Two front uprights hold up the cargo levels of a delivery robot, and its doors hang on them. Heights are from the floor plate's top.

- Floor plate below, top plate at 657: each 3 mm thick, held by one M5 × 16 screw into the post's end.
- Middle plate: a flange on the post's inward side, lower edge at 323, M5 screw at 332.
- Two hinge brackets on the front face: M5 screws at 98 and 183, and at 451 and 536. Each bracket has a 3.5 mm hole, at 140 and 493, to fix its height.
- The fitter must get these heights right without measuring.
- Load: up to about 100 N from the middle plate, whose cargo may stand well ahead of the posts, and two door leaves of 0.9 kg each.
- The inward and front faces lie 10 mm from the end screws' axis.
- 4,000 a year.

Five M5 side screws on two faces would mean five tapped holes in a plain bar. A 20 × 20 aluminium profile with 6 mm slots takes slot nuts anywhere along its length, so I saw it to 657 mm and tap only its core, M5 and 15 mm deep at each end. The end screws enter 13 mm.

Slots alone would leave the heights to the fitter's eye, and doors hung by eye don't line up. So three 3 mm holes go across the core for spring pins. The one at 321.5, from the inward side, puts the top of its pin at 323, where the middle plate's flange rests. Those at 140 and 493 run front to back and locate the hinge brackets.

The pins also take the weight, so the slot nuts only clamp. The loads are small for this section in 6063-T6.

Without a mark, the post also goes in upside down, for its ends are alike. Its pins then sit at 164, 335.5 and 517, which sets the hinge brackets 24 mm too high and the middle plate 14 mm. So the drill that makes the pin holes also leaves a dimple, 3 mm across and 0.9 mm deep, on the front face beside the slot, 10 mm below the top end. The fitter keeps it uppermost and to the front.

The model, in build123d:

```python
"""Front post."""

import math
from build123d import *

SLOT_TOP = 233
BAND_TOP = 589
PLATE_T = 3
POST, SLOT_W, SLOT_LIP, SLOT_ROOM, SLOT_DEPTH, POST_CORE, POST_TAP = 20, 6.2, 1.8, 11, 6.5, 4.2, 15  # 20 series profile, slot 6
POST_PIN_D = 3
MARK_Y, MARK_DROP, MARK_DEPTH = 6.5, 10, 0.9  # the dimple that marks the top end: beside the front slot, and how far below the end
FLOOR_Z, MIDDLE_Z, TOP_Z = SLOT_TOP, BAND_TOP - PLATE_T, 893
SILL_H = 8
LEVELS = [z + PLATE_T + SILL_H for z in (FLOOR_Z, MIDDLE_Z)]  # the two cargo floors
MIDDLE_TAB_H = 30
HINGE_Z = 160
BRACKET_PIN_Z = -28
UP = Vector(0, 0, 1)
FORE = Vector(1, 0, 0)


def sin(degrees):
    return math.sin(math.radians(degrees))


def cos(degrees):
    return math.cos(math.radians(degrees))


def tan(degrees):
    return math.tan(math.radians(degrees))


def heading(degrees):
    return Vector(cos(degrees), sin(degrees))


MIDDLE_PIN_Z = MIDDLE_Z + PLATE_T - MIDDLE_TAB_H - POST_PIN_D / 2
HINGE_PIN_Z = [floor + HINGE_Z + BRACKET_PIN_Z for floor in LEVELS]
FRONT_POST_PINS = [(MIDDLE_PIN_Z, heading(90)), *[(z, FORE) for z in HINGE_PIN_Z]]


def outline(corners):
    """A face from corners (x, y) or (x, y, radius)."""
    face = Face(Wire.make_polygon([c[:2] for c in corners]))
    if face.normal_at().Z < 0:
        return outline(corners[::-1])
    for x, y, radius in (c for c in corners if len(c) == 3):
        face = face.fillet_2d(radius, [face.vertices().sort_by_distance((x, y, 0))[0]])
    return face


def rod(at, way, d, length, draft=0):
    plane = Plane(at, z_dir=way)
    return Solid.make_cone(d / 2, d / 2 + length * tan(draft), length, plane) if draft else Solid.make_cylinder(d / 2, length, plane)


def post_section():
    half, floor = POST / 2, POST / 2 - SLOT_DEPTH
    side = [(half, SLOT_W / 2), (half - SLOT_LIP, SLOT_W / 2), (half - SLOT_LIP, SLOT_ROOM / 2), (SLOT_ROOM / 2 + 1, SLOT_ROOM / 2), (floor, floor - 1)]
    quarter = [*[(x, -y) for x, y in side], *side[::-1], (half, half - 1), (half - 1, half)]
    return [tuple(Vector(p).rotate(Axis.Z, 90 * k))[:2] for k in range(4) for p in quarter]


length = TOP_Z - FLOOR_Z - PLATE_T
pins = FRONT_POST_PINS

with BuildPart() as part:
    with BuildSketch():
        add(outline(post_section()))
        Circle(POST_CORE / 2, mode=Mode.SUBTRACT)
    extrude(amount=length)
    with Locations((0, 0, 0), (0, 0, length)):
        Cylinder(5 / 2, 2 * POST_TAP, mode=Mode.SUBTRACT)
    for z, way in pins:
        add(rod(UP * (z - FLOOR_Z - PLATE_T) - way * POST / 2, way, POST_PIN_D, POST), mode=Mode.SUBTRACT)
    add(rod((POST / 2 - MARK_DEPTH, MARK_Y, length - MARK_DROP), FORE, 0, MARK_DEPTH, 59), mode=Mode.SUBTRACT)  # left by the 118 degree point of the pins' drill

result = part.part
```
